Sixty times a year we need the member that carries the thrust of a patrol robot's rear suspension into its frame. Take the robot's middle and the top face of its two lower rails as datum: the rails are 30 mm wide and centred at ±40 mm. A 3 mm steel cross wall stands on them, and this member lies against its front. On the wall's other face two pivot forks are welded, centred at ±204 mm and reaching from 2 to 78 mm above the rails. When a rear wheel backs into a kerb, one fork pushes or pulls fore and aft with 1.5 kN. Road spray reaches it.

The fork sits 149 mm outside the rail's edge, so 1.5 kN bends the member with about 224 Nm in the horizontal plane. The thin wall alone would fold. I weld a rectangular steel tube across both rails and along the wall: 20 x 40 x 1.5 mm, S235.

Its 40 mm side stands against the wall and backs the lower half of the forks' welds. Bent across its 20 mm depth, the tube has a section modulus of about 1,110 mm³ and sees about 200 MPa, below the yield of 235. That leaves out the help of the wall. A 1 mm wall thickness would give about 280 MPa and yield.

It is 443 mm long, so it reaches to ±221.5 mm, level with the outer cheeks of the forks. A 440 mm tube with two square saw cuts and two end caps make it; there are no holes. It is powder coated with the frame. The powder hardly reaches inside an open tube, so spray would rust the bare bore, and 0.25 mm of wall lost there brings the tube to its yield. Each end therefore has a steel cap of 20 x 40 x 1.5 mm, welded all round before coating. The caps go on first, and their seams are ground flush on the side that meets the wall, so that the tube lies flat against it.

The model, in OpenSCAD:

```openscad
// Pivot beam. Takes the swing arm's thrust into the keel rails.
// Drawn about its own middle, which lies 20 mm above the rails' top face and 10 mm ahead of the wall's front; x runs across the robot, y to the rear and z up.

$fn = 96;

ARM_X = 200;
PIVOT_BEAM = [20, 40, 1.5];  // width, height, wall

w = PIVOT_BEAM[0];
h = PIVOT_BEAM[1];
wall = PIVOT_BEAM[2];

module rect(w, h, radius) {
    offset(r = radius)
        square([w - 2 * radius, h - 2 * radius], center = true);
}

// Extrudes a (y, z) profile along x.
module pad_x(start, end) {
    translate([start, 0, 0])
        rotate([90, 0, 90])
            linear_extrude(end - start)
                children();
}

difference() {
    // welded caps keep spray out of the bore
    pad_x(-ARM_X - 20 - wall, ARM_X + 20 + wall)
        rect(w, h, wall + 1);

    pad_x(-ARM_X - 20, ARM_X + 20)
        rect(w - 2 * wall, h - 2 * wall, 1);
}
```
